Body that carries a small mill's spindle, motor and tool release. Datum: spindle axis at the tool's gauge line; y back, z up.
- Bearings 20 x 42 x 12: two from z 27, one from z 89, in line. A nose cap closes them from below at z 25, with four M4 on a 55 square.
- Slide face at y 142: M4 threads at x ±41, z 41, 51, 81 and 91; 4 mm pins at x ±41, z 70.
- On top, at z 107: release cylinder on four M6 pillars, 50 square, pulling up with 1,178 N; motor stool with M5 on 56 x 86 round y 84.
- Left side, at x -33: button box, M3 at y 20, z 43 and 73.
- Cutter load: 100 N sideways at z -65.
- At a tool change another holder stands 44 in front or behind. It is 16 across at z 0 and tapers up to z 39.5.
- 300 a year.

Bearings in line matter most, so all three sit in one 42 mm bore, cut from below in one pass and ending at a shoulder at z 101. The nose cap clamps the stack against it.

At 300 a year I mill the body from a 6061-T6 block in five set-ups (below, above, behind and both sides) rather than pay for a pattern and still machine every face. The spindle part is 66 mm square. Its front and back then clear a neighbouring holder by at least 44 - 8 - 33 = 3 mm.

An arm leads back to a flange 100 mm wide and 10 mm thick. Its underside is at z 33, but a holder standing behind reaches z 39.5. A pocket 56 mm deep makes room for it and lightens the arm, leaving 6 mm side walls and an 18 mm top for the motor's threads.

The side load twists the flange by 100 N x 142 mm = 14 N m. Over screws 82 mm apart that is 173 N a side, so eight M4 are ample. The load also turns the flange on the slide face, by 100 N x (65 + 70) mm = 13.5 N m. Even without the screws' friction that puts only 165 N on each of the two pins, or 14 N/mm² of shear with its half of the side load. Each pillar thread takes 295 N.

The model, in CadQuery:

```python
"""Headstock."""

import cadquery as cq

PITCH = {3: 0.5, 4: 0.7, 5: 0.8, 6: 1.0, 10: 1.5}  # ISO metric coarse
CLEAR = {3: 3.4, 4: 4.5, 5: 5.5, 6: 6.6}  # ISO 273 medium
DOWEL_FREE = 4.03
LEAD_IN = 0.5
LEDGE = 52
BLOCK_H = 13
SADDLE = LEDGE + BLOCK_H
Z_SADDLE_T = 12
COLUMN_Y = 94
SADDLE_FACE = COLUMN_Y - SADDLE - Z_SADDLE_T
SPINDLE_Y = -125
HEAD_HALF = 33
HEAD_Z = 25
HEAD_TOP = 107
HEAD_ARM_Z = 33
HEAD_BACK = SADDLE_FACE - SPINDLE_Y
HEAD_FLANGE_HALF, HEAD_FLANGE_T, HEAD_WALL, HEAD_POCKET = 50, 10, 6, 56
HEAD_SCREWS, HEAD_DOWELS = [(x, z) for x in (-41, 41) for z in (41, 51, 81, 91)], [(-41, 70), (41, 70)]
NOSE_SQUARE = 55
SPINDLE_BORE = 42
SPINDLE_BEARING_W = 12
UPPER_BEARING = 89
BELT_CENTRES = 84
PILLAR_SQUARE = 50
STOOL_GRID = (56, 86)
BOX_AT = 58
BOX_SCREWS = [(20, -15), (20, 15)]


def block(xs, ys, zs):
    return cq.Workplane("XY", origin=(xs[0], ys[0], zs[0])).box(
        xs[1] - xs[0], ys[1] - ys[0], zs[1] - zs[0], centered=False
    )


def span(width, middle=0):
    return middle - width / 2, middle + width / 2


def tap(places, size, depth):
    """Blind tapped holes; the core hole runs two pitches further."""
    core = places.circle((size - PITCH[size]) / 2).extrude(depth + 2 * PITCH[size])
    thread = places.circle(size / 2).extrude(depth)
    return core.union(thread)


def top(y=0):
    """A workplane on the top face, with z pointing into the head."""
    return cq.Workplane(cq.Plane(origin=(0, y, HEAD_TOP), xDir=(1, 0, 0), normal=(0, 0, -1)))


BOX_HOLES = [(y, BOX_AT + z) for y, z in BOX_SCREWS]

flange = HEAD_BACK - HEAD_FLANGE_T
head = (
    block(span(2 * HEAD_HALF), span(2 * HEAD_HALF), (HEAD_Z, HEAD_TOP))
    .edges("|Z and <Y")
    .fillet(2)
    .union(block(span(2 * HEAD_HALF), (0, HEAD_BACK), (HEAD_ARM_Z, HEAD_TOP)))
    .union(block(span(2 * HEAD_FLANGE_HALF), (flange, HEAD_BACK), (HEAD_ARM_Z, HEAD_TOP)))
)

# also clears the neighbouring holder at a tool change
pocket = (
    block(
        span(2 * (HEAD_HALF - HEAD_WALL)),
        span(flange - HEAD_HALF - 2, (flange + HEAD_HALF) / 2),
        (HEAD_ARM_Z, HEAD_ARM_Z + HEAD_POCKET),
    )
    .edges("|Z")
    .fillet(11)
)

bore_r = SPINDLE_BORE / 2
bore_end = UPPER_BEARING + SPINDLE_BEARING_W
bore = (
    cq.Workplane("XZ")
    .polyline([
        (0, HEAD_Z),
        (bore_r + LEAD_IN, HEAD_Z),
        (bore_r, HEAD_Z + LEAD_IN),
        (bore_r, bore_end),
        (bore_r - 3, bore_end),
        (bore_r - 3, HEAD_TOP),
        (0, HEAD_TOP),
    ])
    .close()
    .revolve(360, (0, 0, 0), (0, 1, 0))
)

nose = cq.Workplane("XY", origin=(0, 0, HEAD_Z)).rarray(NOSE_SQUARE, NOSE_SQUARE, 2, 2)
pillars = top().rarray(PILLAR_SQUARE, PILLAR_SQUARE, 2, 2)
stool = top(BELT_CENTRES).rarray(*STOOL_GRID, 2, 2)
side = cq.Workplane("YZ", origin=(-HEAD_HALF, 0, 0)).pushPoints(BOX_HOLES)
back = cq.Workplane("XZ", origin=(0, HEAD_BACK, 0))

head = (
    head.cut(pocket)
    .cut(bore)
    .cut(tap(nose, 4, 9))
    .cut(tap(pillars, 6, 12))
    .cut(tap(stool, 5, 10))
    .cut(tap(side, 3, 7))
    .cut(back.pushPoints(HEAD_SCREWS).circle(CLEAR[4] / 2).extrude(HEAD_FLANGE_T))
    .cut(back.pushPoints(HEAD_DOWELS).circle(DOWEL_FREE / 2).extrude(HEAD_FLANGE_T))
)

result = head
```
